The closed leg of an X-ray arch is a steel frame that wears four shells. This is the upper left one. Datum: the tilt axis and the leg's middle plane; "out" is away from the patient.

- Frame: 87 to each side of the middle; its inner edge stands 457 out, up to a height of 655. The arch's crown, 200 wide, enters at the top, sloping down outward at 55 degrees; square to that slope, it lies between 786 and 929 from the tilt axis.
- The back follows a radius of 912 about a point 230 inward of the datum and 400 up. The inner face stands 435 out.
- The right shell meets it at the middle plane. The lower shells meet it at a plane through 435 out and 492 up, dropping outward by 23.6 degrees.
- Back: M4 threads in two ribs, 45 left of the middle, 4 and 24.5 degrees above the back's widest point.
- Inner face: no screws on this half. Tabs cemented inside it at heights 641 and 525 hold it.
- A light strip 46 wide covers the back seam, with its lamp behind.
- Wiped daily; flame-retardant. 120 a year.

This is a deep, rounded shell nearly half a metre tall, and at 120 a year a steel injection mould is out of reach. Pressure forming in flame-retardant ABS needs only one side of a tool, and a router trims the rest. The shell is 3 mm thick, with edges of radius 8 and faces that lean by 1.5 degrees, so it leaves the tool and wipes clean.

Its side stands 110 from the middle, which leaves 20 mm to the frame and 7 beside the crown. The bevel between side and inner face comes much closer: it passes the frame's inner edge by only 1.1 mm, which welding can use up. That edge of the frame must get a 2 mm chamfer before it is painted, which leaves 2.5. Toward the top the inner face flares inward to meet the crown, and a notch 101.5 deep lets that in with 1.5 mm to spare. Along the back seam a notch 17 deep makes room for the lamp; the light strip overlaps it by 6 mm. Both seams stop 0.3 mm short of the joint planes. Only the two back screws pierce this half, in 4.5 mm holes.

The model, in CadQuery:

```python
"""Left white shell.

The origin lies on the joint plane with the lower shells, 435 out and 492 up from the tilt axis, and the shell is turned by 23.6 degrees so that this plane is level: x points right, y outward along the plane, z up from it.
"""

from math import cos, radians, sin, tan
import cadquery as cq

WALL = 3
DRAFT = 1.5
GAP = 0.3
CROWN_X = 88
CROWN_T = 8
TRUSS_T = 4
TAIL_ANGLE = 55
TAIL_END = -370
TAIL_OUT = 927
TAIL_TRUSS = 786
CROWN_OUT = CROWN_X + CROWN_T + TRUSS_T
BACK_CENTRE = (-230, 400)
BACK_R = 912
LEG_X = 110
INNER_Y = 435
SHELL_ROUND = 8
SEAM_Z, SEAM_ANGLE = 492, 23.6
BACK_RIBS, SHELL_SCREW_X = (24.5, 4), 45
LENS_ANGLES = (-26, 26.5)
LENS_SLOT = 17
SLOT_WIDTH = 21
CLEAR = {4: 4.5}
SLOPE = tan(radians(DRAFT))


def in_arch(angle, r, y=0):
    """(y, z) of a place in the arch, r from the tilt axis; angles run from upright toward the closed leg."""
    a = radians(angle)
    return y * cos(a) + r * sin(a), r * cos(a) - y * sin(a)


def tail(along, out):
    return in_arch(TAIL_ANGLE, out, along)


def on_back(angle, r=BACK_R):
    """A place on the closed leg's back, so many degrees above its widest point."""
    return cq.Location((0, *BACK_CENTRE), (1, 0, 0), angle - 90) * cq.Location((0, 0, r))


def facets(faces, inset):
    """The body behind flat faces, each a point and its outward normal, all set in by inset."""
    body = cq.Workplane("XY").box(4000, 4000, 4000)
    for point, normal in faces:
        normal = cq.Vector(normal).normalized()
        plane = cq.Plane(cq.Vector(point) - normal * inset, None, normal)
        body = body.cut(cq.Workplane(plane).rect(12000, 12000).extrude(6000))
    return body


def facet(a, b, c):
    """The face through three corners that run anticlockwise as seen from outside."""
    a, b, c = cq.Vector(a), cq.Vector(b), cq.Vector(c)
    return a, (b - a).cross(c - a)


def rounded(core, r):
    """core grown by r, with round edges."""
    hollow = core.solids().val().shell([], r)
    outside = max(hollow.Shells(), key=lambda shell: shell.Area())
    return cq.Workplane(obj=cq.Solid.makeSolid(outside))


def arc_slot(r, first, last):
    """A slot 21 mm wide, for a 20 mm cutter, along a wall that is curved about the back's centre."""
    h = SLOT_WIDTH / 2
    middle = (first + last) / 2
    return (
        cq.Workplane("YZ", origin=(0, *BACK_CENTRE))
        .moveTo(*in_arch(first, r + h))
        .threePointArc(in_arch(middle, r + h), in_arch(last, r + h))
        .threePointArc(in_arch(last, r, h), in_arch(last, r - h))
        .threePointArc(in_arch(middle, r - h), in_arch(first, r - h))
        .threePointArc(in_arch(first, r, -h), in_arch(first, r + h))
        .close()
    )


def back_barrel(inset, first, last):
    """The round back of the closed leg, between two values of x."""
    def radius(x):
        return BACK_R - x * SLOPE - inset / cos(radians(DRAFT))

    return (
        cq.Workplane("XY", origin=(0, *BACK_CENTRE))
        .polyline([(first, 0), (first, -radius(first)), (last, -radius(last)), (last, 0)])
        .close()
        .revolve(360, (0, 0, 0), (1, 0, 0))
    )


STEM = [((LEG_X, 0, 0), (1, 0, 0)), ((-30, 0, 0), (-1, 0, 0)), ((0, 800, 0), (0, 1, 0))]
INNER_FACES = [((0, INNER_Y, 0), (SLOPE, -1, 0)), ((LEG_X, INNER_Y + 42, 0), (40, -35, 0))]


def white_core():
    r = SHELL_ROUND
    below_seam = cq.Vector(0, INNER_Y, SEAM_Z) + cq.Vector(0, *in_arch(SEAM_ANGLE, -90))
    ends = [
        ((0, *tail(TAIL_END - 2.7, 0)), (SLOPE, *tail(-1, 0))),
        (below_seam, (SLOPE, *in_arch(SEAM_ANGLE, -1))),
    ]
    flare = [((0, INNER_Y, 655), (SLOPE * 83, -70, -45)), facet((LEG_X, 412, 738), (78, 392, 725), (LEG_X, 492, 590))]
    return (
        facets([*STEM, *ends, *INNER_FACES], r)
        .union(facets([*STEM, *ends, *flare], r))
        .intersect(back_barrel(r, -60, 200))
    )


def make_left_white_shell():
    core = white_core()
    shell = rounded(core, SHELL_ROUND).cut(rounded(core, SHELL_ROUND - WALL))

    lens_slot = arc_slot(BACK_R - 2, 90 - LENS_ANGLES[1] + 1.9, 90 - LENS_ANGLES[0] - 1.9).extrude(LENS_SLOT)
    low, high = TAIL_TRUSS - 4, TAIL_OUT - 6
    tail_slot = (
        cq.Workplane("YZ")
        .center(*tail(TAIL_END, (low + high) / 2))
        .slot2D(high - low + SLOT_WIDTH, SLOT_WIDTH, 90 - TAIL_ANGLE)
        .extrude(CROWN_OUT + 1.5)
    )
    shell = shell.cut(lens_slot).cut(tail_slot)

    screw = cq.Location((SHELL_SCREW_X, 0, -SHELL_SCREW_X * SLOPE), (0, 1, 0), DRAFT) * cq.Location((0, 0, WALL + 1))
    for angle in BACK_RIBS:
        place = on_back(angle, BACK_R - WALL) * screw
        shell = shell.cut(cq.Workplane(cq.Plane(place)).circle(CLEAR[4] / 2).extrude(-(WALL + 2)))

    # level the joint plane, then trim there and at the middle
    shell = shell.translate((0, -INNER_Y, -SEAM_Z)).rotate((0, 0, 0), (1, 0, 0), SEAM_ANGLE)
    half = cq.Workplane("XY", origin=(GAP, -600, GAP)).box(300 - GAP, 1500, 900 - GAP, centered=False)
    return shell.intersect(half).mirror("YZ")


result = make_left_white_shell()
```
